- Closes the end of a hollow cast upright, carries its connectors, and is earthed through its screws.
- Positions are (across, up) from the centre line at the floor, in mm.
- Opening: up to ±124 across, 24 to 253 up. M5 threads: (0, 17), (±140, 22), (±140, 71), (±84, 135), (±98, 247).
- A round flange of radius 146, centred at (0, 405), stands above.
- Power socket (32, 48): shell 44.5, M3 screws 39.7 square. Encoder socket (37, 103): 28.6 and 27.
- Welding terminal blocks (−86, 46), (−28, 46): nose 25 × 40, M5 screws 42 apart. One stays on its cable when the panel comes off.
- M25 elbow (0, 237); M8 post (36, 142).
- Battery, 44 × 32, with middle ears 12 wide that make it 50 high, at (−21, 112), changed from outside on a plate with M4 screws 60 × 56 apart.
- Later options: 15 mm air ports (±19, 177 and 213); 36 mm port (100, 46).
- 300 a year.

Everything here is a hole in one plane, so the panel is a flat laser-cut sheet: 2 mm DC01, 302 mm wide at the foot, 217 at the top and 247 high. Its top edge, 258 mm up, stays 1 mm under the round flange and still laps the opening by 5 mm.

The terminal blocks get windows 0.6 mm larger than their noses. With its screws out, a block lets the panel slide off over it and stays on its stiff cable. The battery gets a 48 × 54 mm window, so the pack passes through without the panel being moved. Two millimetres would hold fewer than three M4 threads, so the battery plate's holes are 5.4 mm, for self-clinching nuts.

The ports for later options are cut now and plugged, which saves drilling a coated panel near live cables. The front outline is chamfered 0.3 mm for the hand. The sheet is powder coated with the screw seats masked, as the earth path runs through them.

CAD program (CadQuery, mm):

```python
"""Connector panel."""

import math
import cadquery as cq

AXIS_Z = 405
SHEET = 2
EDGE_BREAK = 0.3  # on the cut edges that a hand meets
CLEAR = {3: 3.4, 4: 4.5, 5: 5.5, 6: 6.6, 8: 9, 10: 11, 12: 13.5}
HEAD_R = 149
LEAN = 15
BELLY = 10
ADAPTER_R = 146
ELBOW_AT = (0, 237)
SENSE_AT = (36, 142)
ENCODER_AT = (37, 103)
POWER_AT = (32, 48)
BLANK_AT = (100, 46)
AIR_PORTS, AIR_D, BLANK_D = [(y, z) for y in (-19, 19) for z in (177, 213)], 15, 36
ENCODER_SOCKET, POWER_SOCKET = (35, 27, 28.6), (50.8, 39.7, 44.5)  # flange, screw pitch, shell; MIL-C-5015 sizes 18 and 28
BATTERY_AT = (-21, 112)
BATTERY_PITCH = (60, 56)
TERMINALS = [(-86, 46), (-28, 46)]
BLOCK_W = 25
BLOCK_H = 40
BLOCK_PITCH = 42
ELBOW_D = 25
CLINCH_D = 5.4


def both(*half):
    """Corners on the +x side, followed by their mirror images."""
    return [*half, *[(-c[0], *c[1:]) for c in reversed(half) if c[0]]]


def grid(dx, dy, x=0, y=0):
    return [(x + i * dx / 2, y + j * dy / 2) for i, j in ((1, -1), (1, 1), (-1, 1), (-1, -1))]


def flank(z, inset=0):
    """Half the width of an upright at that height."""
    lean = math.radians(LEAN)
    return (HEAD_R - inset) / math.cos(lean) - (AXIS_Z - z) * math.tan(lean)


def windows(width, height, radius, points):
    """Cutters for rectangular openings with rounded corners."""
    return cq.Workplane("XY").pushPoints(points).rect(width, height).extrude(SHEET).edges("|Z").fillet(radius)


LOWER_SCREWS = [(0, 17), *both((140, 22), (140, 71), (84, 135))]
PANEL_SCREWS = [*LOWER_SCREWS, *both((98, 247))]
LOWER_COVER = [(151, BELLY + 1, 4), (151, 79, 6), (96, 88, 35), (93, 182, 100)]  # x, y, corner radius
PANEL_TOP = AXIS_Z - ADAPTER_R - 1
BLOCK_SCREWS = [(y + x, z) for y, z in TERMINALS for x in (BLOCK_PITCH / 2, -BLOCK_PITCH / 2)]
BATTERY_PLATE_SCREWS = grid(*BATTERY_PITCH, *BATTERY_AT)
SOCKET_SCREWS = [*grid(ENCODER_SOCKET[1], ENCODER_SOCKET[1], *ENCODER_AT), *grid(POWER_SOCKET[1], POWER_SOCKET[1], *POWER_AT)]

# Sheet with rounded corners and a broken front edge
corners = both(*LOWER_COVER, (flank(PANEL_TOP, 6), PANEL_TOP, 4))
panel = cq.Workplane("XY").polyline([(x, y) for x, y, _ in corners]).close().extrude(SHEET)
for x, y, radius in corners:
    panel = panel.edges(cq.selectors.NearestToPointSelector((x, y, SHEET / 2))).fillet(radius)
panel = panel.faces(">Z").edges().chamfer(EDGE_BREAK)

# Openings for the terminal blocks and the battery
panel = panel.cut(windows(BLOCK_W + 0.6, BLOCK_H + 0.6, 6, TERMINALS))
panel = panel.cut(windows(48, 54, 10, [BATTERY_AT]))

# Round holes
for d, points in ((CLEAR[5], [*PANEL_SCREWS, *BLOCK_SCREWS]), (AIR_D, AIR_PORTS), (BLANK_D, [BLANK_AT]), (ELBOW_D + 0.4, [ELBOW_AT]), (8.2, [SENSE_AT]),
                  (ENCODER_SOCKET[2] + 0.6, [ENCODER_AT]), (POWER_SOCKET[2] + 0.6, [POWER_AT]), (CLEAR[3], SOCKET_SCREWS), (CLINCH_D, BATTERY_PLATE_SCREWS)):
    panel = panel.cut(cq.Workplane("XY").pushPoints(points).circle(d / 2).extrude(SHEET))

result = panel
```
